The wrist of a robot arm hangs between two equal plates at the end of a boom; design that plate. Datum: centre of the boom tube's front end, x forward, y up, in mm.

The tube is 45 high and 40 wide, with a 2.5 packer between it and each plate. Two M8 screws hold each plate, at (−60, 0) and (−18, 0), in a threaded plug inside the tube. Above it an aluminium channel, 45 wide, lies between the plates from y 40 to 85 and ends at x −34. It holds the foot of the wrist's cylinder. The wrist turns on a 12 pin at (28, 91), from 10° behind straight down through 120° forward and up. Its body is wider than the gap from 64 below the pin, and must swing past.

The cylinder pushes with up to 4.4 kN, which the pin returns through both plates to the channel. Fifty plates a year, for outdoor use. Both pin holes must be in line.

Each plate closes a short loop of force, from the pin back to the channel. Half of 4.4 kN on a 12 mm pin in 6 mm plate bears with 2,200 / 72 = 31 MPa, so 6 mm of 6061-T6 is enough. It is cut by laser and welded to the channel's sides. The two pin holes are reamed in one pass afterwards.

The outline follows its neighbours. The rear edge stands at x −80, so the plate laps 46 mm of the channel and takes in both M8 screws. Its foot covers the tube's full height.

Round the pin at least 14 mm of metal remains. In front the lower corner is rounded at 18 mm, so it reaches only 57 mm from the pin, and the wrist's wide body passes it at 64 mm.

The model, in FreeCAD:

```python
"""Head plate. x runs forward and y up from the arm's elbow; the brief's datum lies at (1044, 73)."""

import math
import FreeCAD as App
import Part
from FreeCAD import Vector

WRIST_PIN = 12
BOOM_N = 73
INNER_H = 45
INNER_TO = 1044
HEAD_T = 6
HEAD_SCREW_U = (984, 1026)
WRIST_AT = (1072, 164)
CHANNEL_TOP = 158
HEAD_REAR = 964
CLEAR = {3: 3.4, 4: 4.5, 5: 5.5, 6: 6.6, 8: 9, 10: 11}


def rounded(*corners):
    """A flat outline through corners (x, y) or (x, y, radius)."""
    turns = []
    for before, corner, after in zip(corners[-1:] + corners[:-1], corners, corners[1:] + corners[:1]):
        p, radius = Vector(corner[0], corner[1], 0), corner[2] if len(corner) > 2 else 0
        if not radius:
            turns.append([p])
            continue
        a = (Vector(before[0], before[1], 0) - p).normalize()
        b = (Vector(after[0], after[1], 0) - p).normalize()
        half = a.getAngle(b) / 2
        reach = radius / math.tan(half)
        middle = (a + b).normalize() * (radius / math.sin(half) - radius)
        turns.append([p + a * reach, p + middle, p + b * reach])
    edges = []
    for this, following in zip(turns, turns[1:] + turns[:1]):
        if len(this) > 1:
            edges.append(Part.Arc(*this).toShape())
        if (this[-1] - following[0]).Length > 1e-6:
            edges.append(Part.LineSegment(this[-1], following[0]).toShape())
    return Part.Face(Part.Wire(edges))


def drill(d, depth, x, y):
    return Part.makeCylinder(d / 2, depth, Vector(x, y, 0))


u, n = WRIST_AT
under, rear = BOOM_N - INNER_H / 2, HEAD_REAR
outline = rounded((rear, under, 3), (INNER_TO, under, 3), (INNER_TO + 6, n - 56, 4), (u + 28, n - 56, 18), (u + 30, n + 4, 10), (u + 4, n + 22, 30), (u - 30, n + 26, 8), (u - 56, CHANNEL_TOP, 12), (rear, CHANNEL_TOP, 3))
plate = outline.extrude(Vector(0, 0, HEAD_T))
for x in HEAD_SCREW_U:
    plate = plate.cut(drill(CLEAR[8], HEAD_T, x, BOOM_N))
plate = plate.cut(drill(WRIST_PIN, HEAD_T, u, n))

result = plate
Part.show(result)
```
